This shaft takes the drive from a cart's gearbox to a wheel that hangs outside it.
- Positions in mm from the gearbox's mounting face, positive toward the wheel.
- Bearings: 6002 from -63 to -54; 6004 from -13 to -1.
- Gear: bore 20, from -29 to -13, on a 6 x 6 x 16 key.
- Lip seal for 20 mm, from 1 to 8.
- Wheel hub: bore 17, from 26 to 62, on a 5 x 5 x 32 key. A 3 mm thrust washer lies behind it, and an M12 locknut with a 2.5 mm washer holds it, 17 mm together. The hub cap's inside is at 83.5.
- Loads: 1.5 kN across the shaft at 48, and 35 N m peak torque.
- Gear and 6004 are fitted from the wheel's end. 600 a year.

The wheel overhangs the 6004 bearing's middle by 55 mm, so 1.5 kN bends the 20 mm section with 82 N m: 105 MPa. At the end of the gear's key seat, 6 mm further in, 73 N m on the weakened section give about 114. Where the shaft steps down to 17, the lever is 25 mm and the stress 78 MPa. I turn it from 42CrMo4 bar sold hardened and tempered, which needs no heat treatment afterwards.

A collar 26 across and 4 wide stops the gear at -29. From there to -1 the shaft is 20.01 for gear and bearing, and then 19.98 under the seal, so both slide over the seal's track before they grip. These lengths and the 6002's seat are ground.

The shoulder at 23 backs the thrust washer. Its chamfer starts at 19.4 across, but the lip of a 20 mm seal needs a lead-in from about 18, so the bare shoulder can catch and cut the lip. A chamfer down to 18 would leave the washer a ledge of only 0.5 mm, so I keep the short one and have the seal fitted over a greased sleeve on the 17 mm length, bore 17 and tapering from under 18 up to 20 across at the shoulder. The sleeve goes on before the wheel's key, which would block it, and is needed again whenever the seal is changed. The 17 mm length ends at 61, 1 mm inside the hub, so the nut clamps the hub and not the shaft. The M12 thread ends at 80.5, beyond the nut and short of the cap. Blackening protects the rest.

CAD program (build123d, mm):

```python
"""Output shaft. From bar that is sold hardened and tempered."""

from build123d import *

SLIP = 0.02
TIGHT = 0.01
WASHERS = {5: (5.3, 10, 1), 6: (6.4, 12, 1.6), 8: (8.4, 16, 1.6), 12: (13, 24, 2.5), 16: (17, 30, 3)}  # ISO 7089
WHEEL_X = 230
RIM_HALF = 22
NUT_SEAT = 14
BEARINGS = {"608": (8, 22, 7, 12.5), "6000": (10, 26, 8, 15.1), "6001": (12, 28, 8, 17.1), "6002": (15, 32, 9, 20.4), "6004": (20, 42, 12, 27)}
MOUNT_X = 182
CASE_FLOOR = -13
GEAR_FACE = 14
COVER_BOSS = -54
GEAR_BACK = CASE_FLOOR - 2 - GEAR_FACE
OUTPUT_SEAL = (20, 35, 7)
WHEEL_SHAFT_D = 17
WHEEL_THREAD = 18.5
WHEEL_KEY = (5, 5, 32)
GEAR_KEY = (6, 6, 16)
WHEEL_KEYWAY = 10.8
GEAR_KEYWAY = 12.8


def outline(points, plane=Plane.XY):
    """A sketch through corners (u, v) or (u, v, radius)."""
    with BuildSketch() as sketch:
        with BuildLine():
            Polyline(*[p[:2] for p in points], close=True)
        make_face()
        for u, v, radius in (p for p in points if len(p) == 3):
            fillet(sketch.vertices().sort_by_distance((u, v, 0))[0], radius)
    return plane * sketch.sketch


def half_section(points):
    """A sketch through corners (radius, z), to be turned about Z."""
    return outline(points, Plane.XZ)


def shaft(profile):
    """A solid shaft through corners (radius, z) from one end to the other."""
    return half_section([(0, profile[0][1]), *profile, (0, profile[-1][1])])


MAIN_END = CASE_FLOOR + BEARINGS["6004"][2]
WHEEL_BACK = WHEEL_X - RIM_HALF - MOUNT_X
WHEEL_SHOULDER = WHEEL_BACK - WASHERS[16][2]
WHEEL_NUT = WHEEL_X + NUT_SEAT - MOUNT_X
WHEEL_KEY_Z = (WHEEL_BACK + WHEEL_NUT - 1) / 2
GEAR_KEY_Z = (GEAR_BACK + CASE_FLOOR) / 2


def key_seat(key, keyway, z):
    """The slot in a shaft for a round-ended key."""
    with BuildSketch(Plane((keyway - 0.3 - key[1], 0, z), (0, 0, 1), (1, 0, 0))) as sketch:
        SlotOverall(key[2], key[0])
    return sketch.sketch


INNER_END = COVER_BOSS - BEARINGS["6002"][2]
SEAT_R = {name: (sizes[0] + TIGHT) / 2 for name, sizes in BEARINGS.items()}
OUTPUT_TRACK_R = (OUTPUT_SEAL[0] - SLIP) / 2  # the seal is fitted over a tapered sleeve, before the wheel's key
OUTPUT_PROFILE = [(7, INNER_END), (SEAT_R["6002"], INNER_END + 0.5), (SEAT_R["6002"], COVER_BOSS), (10, COVER_BOSS), (10, GEAR_BACK - 4), (13, GEAR_BACK - 4), (13, GEAR_BACK),
                  (SEAT_R["6004"], GEAR_BACK), (SEAT_R["6004"], MAIN_END), (OUTPUT_TRACK_R, MAIN_END), (OUTPUT_TRACK_R, WHEEL_SHOULDER - 0.5), (9.7, WHEEL_SHOULDER),
                  ((WHEEL_SHAFT_D - SLIP) / 2, WHEEL_SHOULDER), ((WHEEL_SHAFT_D - SLIP) / 2, WHEEL_NUT - 1.5), (WHEEL_SHAFT_D / 2 - 0.5, WHEEL_NUT - 1),
                  (6, WHEEL_NUT - 1), (6, WHEEL_NUT + WHEEL_THREAD - 1.2), (4.8, WHEEL_NUT + WHEEL_THREAD)]

with BuildPart() as p:
    revolve(shaft(OUTPUT_PROFILE), Axis.Z)
    extrude(key_seat(GEAR_KEY, GEAR_KEYWAY, GEAR_KEY_Z), GEAR_KEY[1], mode=Mode.SUBTRACT)
    extrude(key_seat(WHEEL_KEY, WHEEL_KEYWAY, WHEEL_KEY_Z), WHEEL_KEY[1], mode=Mode.SUBTRACT)

result = p.part
```
